When an operator leans on the cart's handle, something has to stop the handle from folding down. That is this bar's task. It links the handle's two side bars behind the column and passes their moment into it.

- The side bars are 25 mm high and 6 mm thick, in weldable aluminium. Their inner faces are 75.5 mm apart, one at each side of the column.
- The column's flat rear face has three vertical T-slots at -25, 0 and 25 mm from its centreline, for M6 nuts.
- A tray under the handle begins 15 mm behind that face; keep ahead of it.
- The grip lies 217 mm behind the face and takes 200 N downward.

The handle comes off for repair as one unit. Outdoors, often in wet hands. 12 a year.

200 N x 217 mm is 43 N m, half of it from each side bar. It reaches this bar as twist between its welded ends and the outer screws.

I use 5052, welded to the side bars, and must reckon with the soft metal beside a weld, which yields at about 50 MPa in shear. A bar 25 mm high and 12 mm thick sees about 25 MPa. At 6 mm, the side bars' thickness, it would be about 85 MPa and would yield. 12 mm also stays 3 mm short of the tray.

The height matches the side bars. Under load the lower edge presses on the column and the screws pull, 12.5 mm above it: 3.5 kN in all, or 1.2 kN on each of three M6 screws. So all three slots get a 6.6 mm hole.

It is a laser-cut, drilled block 75.5 mm long, powder-coated with the finished handle.

The model, in build123d:

```python
"""Crossbar. Welded between the bars and screwed to the column's back, it takes the moment of a hand on the grip.

It is drawn lying flat: the column's rear face is z = 0, z points back from it, and y is up, from the bar's mid-height.
"""

from build123d import *

CLEAR = {3: 3.4, 4: 4.5, 5: 5.5, 6: 6.6, 8: 9, 10: 11}
UP = (0, 0, 1)
UNDER = (Align.CENTER, Align.CENTER, Align.MAX)
CELL = 25
CORES = (-CELL, 0, CELL)
COLUMN_HALF = 1.5 * CELL
FORK_PLAY = 0.25  # each side, where the side bars slide over the column; those faces are masked
FORK_HALF = COLUMN_HALF + FORK_PLAY
GRIP_D = 25
CROSSBAR_T = 12


def holes(places, d, deep):
    """Holes that go in against the z axis of each place."""
    with Locations(*places):
        Cylinder(d / 2, deep, align=UNDER, mode=Mode.SUBTRACT)


def outline(points):
    """A face from (x, y) corners; a third number rounds that corner."""
    with BuildSketch() as sketch:
        Polygon(*[p[:2] for p in points], align=None)
        for p in points:
            if len(p) > 2:
                fillet(sketch.vertices().sort_by_distance((p[0], p[1], 0))[0], p[2])
    return sketch.sketch


def along_z(section, z0, z1, mode=Mode.ADD):
    extrude(Plane.XY.offset(z0) * section, z1 - z0, dir=UP, mode=mode)


def rounded(x, y, r):
    return outline([(x[0], y[0], r), (x[1], y[0], r), (x[1], y[1], r), (x[0], y[1], r)])


def centred(w, h, r, middle=(0, 0)):
    return rounded((middle[0] - w / 2, middle[0] + w / 2), (middle[1] - h / 2, middle[1] + h / 2), r)


with BuildPart() as bar:
    along_z(centred(2 * FORK_HALF, GRIP_D, 1), 0, CROSSBAR_T)
    holes([(x, 0, CROSSBAR_T) for x in CORES], CLEAR[6], CROSSBAR_T)

result = bar.part
```
